- Needed: 30,000 a year of a guard for the cooling fan in the top of a motor drive. It also holds the fan down.
- Datum: the fan's axis, at the level of two ledges that carry the part. They run along the short sides of a well 82.3 × 60.9 and are 1.2 wide.
- The well's long walls have four windows, 8 wide and 4 high, at 35 either side of the axis. Their upper edges lie 12 below the ledges.
- Fan: frame 60 square, top face 2 below the ledges. Four foam pads, 8 × 8 × 3, go between it and the part, on a 50 square.
- The housing's top face is 5.3 above the ledges.
- Some 20 m³/h of dusty air leaves through the part at about 53 °C.
- A 12.5 mm probe must stay out.
- It comes off with bare hands, under 30 N, whenever the fan is changed.

The fan has to come out by hand, so the cover snaps in. It is moulded in PC-ABS V0, with four hooks in the same shot. Their arms are 1.2 thick and reach 15 down beside the fan frame. The barbs slope at 45° and let go under a straight pull, at an estimated 14 N, still to be tested. They stand proud of the plate's edge with nothing above them, so the mould needs no slides.

Two bars, 54 long, each overhang a finger slot by 1.2, which gives the fingers an edge to pull. The gap left beside each bar is about 10, too narrow for the 12.5 probe.

The grille is a raised disc with three rings of slots 3.5 wide. They leave about 950 mm² open, so 20 m³/h passes at 20 / 3,600 / 0.00095 = 6 m/s. Whether the fan keeps up that flow is to be tested. The flat plate outside the disc gives the foam pads their seats.

The part in CadQuery (millimetres):

```python
"""Fan cover."""

import cadquery as cq

DRAFT = 0.5
LIP = 1.2
PLAY = 0.2
BARB = 0.75
NOSE = 3
LEAD_IN = 1.5
WELL = (82, 60.6)
FAN_CATCH, FAN_HOOK_X, FAN_HOOK_W = 12, 35, 7
GRILLE_T, GRILLE_D, GRILLE_H, GRILLE_SLOT, GRILLE_RINGS = 2, 57, 3, 3.5, (24.5, 19, 13.5)
GRIP, GRIP_X, FINGER_SLOT = (2.4, 54), 29.8, 42


def hook(reach, width, thick=LIP, barb=BARB):
    """Snap hook: an arm along z behind x = 0, whose barb catches an edge at z = reach. Eased to 45 degrees, it lets go under a pull."""
    root, crest = reach - 0.4, reach + barb
    tip, half = reach + NOSE, width / 2
    arm = cq.Workplane("XY").center(-thick / 2, 0).rect(thick, width).extrude(tip, taper=DRAFT)
    catch = (
        cq.Workplane("XZ")
        .polyline([(-0.4, root), (barb, crest), (barb, tip), (-0.4, tip)])
        .close()
        .extrude(half - 0.3, both=True)
    )
    # A ramp and two chamfers lead it in
    ramp = (
        cq.Workplane("XZ")
        .polyline([(barb, crest + 0.5), (barb, tip), (-0.45, tip)])
        .close()
        .extrude(width, both=True)
    )
    chamfers = (
        cq.Workplane("YZ")
        .pushPoints([(-half, tip), (half, tip)])
        .polygon(4, 2 * LEAD_IN)
        .extrude(thick + barb, both=True)
    )
    return arm.union(catch).cut(ramp).cut(chamfers)


w, h = (s - PLAY for s in WELL)
plate = cq.Sketch().rect(w, h).vertices().fillet(1)
part = cq.Workplane("XY").placeSketch(plate).extrude(GRILLE_T, taper=DRAFT)
dome = (
    cq.Workplane("XY", origin=(0, 0, GRILLE_T))
    .circle(GRILLE_D / 2)
    .extrude(GRILLE_H, taper=20)
    .faces(">Z")
    .edges()
    .fillet(0.8)
)
hollow = cq.Workplane("XY").circle((GRILLE_D - 3) / 2).extrude(GRILLE_H, taper=20)
part = part.union(dome).cut(hollow)

slots = cq.Sketch()
for r in GRILLE_RINGS:
    slots = slots.circle(r).circle(r - GRILLE_SLOT, mode="s")
for angle in (0, 120, 240):
    slots = slots.rect(3, GRILLE_D, angle=angle, mode="s")
part = part.cut(cq.Workplane("XY", origin=(0, 0, GRILLE_H)).placeSketch(slots).extrude(GRILLE_T))

# A bar overhangs a finger slot at each side
finger_slot = (
    cq.Workplane("XY")
    .box(w, FINGER_SLOT, GRILLE_T, centered=(True, True, False))
    .edges("|Z")
    .fillet(3)
    .translate((GRIP_X + w / 2, 0, 0))
)
part = part.cut(finger_slot).cut(finger_slot.mirror("YZ"))
bar = cq.Sketch().rect(*GRIP).vertices().fillet(0.8)
grip = cq.Workplane("XY", origin=(GRIP_X, 0, GRILLE_T)).placeSketch(bar).extrude(GRILLE_H, taper=DRAFT)
part = part.union(grip).union(grip.mirror("YZ"))

# Four detents, which let go under a pull
detent = hook(FAN_CATCH, FAN_HOOK_W).rotate((0, 0, 0), (1, 0, 0), 180).translate((h / 2, 0, 0))
for x in (-FAN_HOOK_X, FAN_HOOK_X):
    for angle in (90, 270):
        part = part.union(detent.rotate((0, 0, 0), (0, 0, 1), angle).translate((x, 0, 0)))

result = part
```
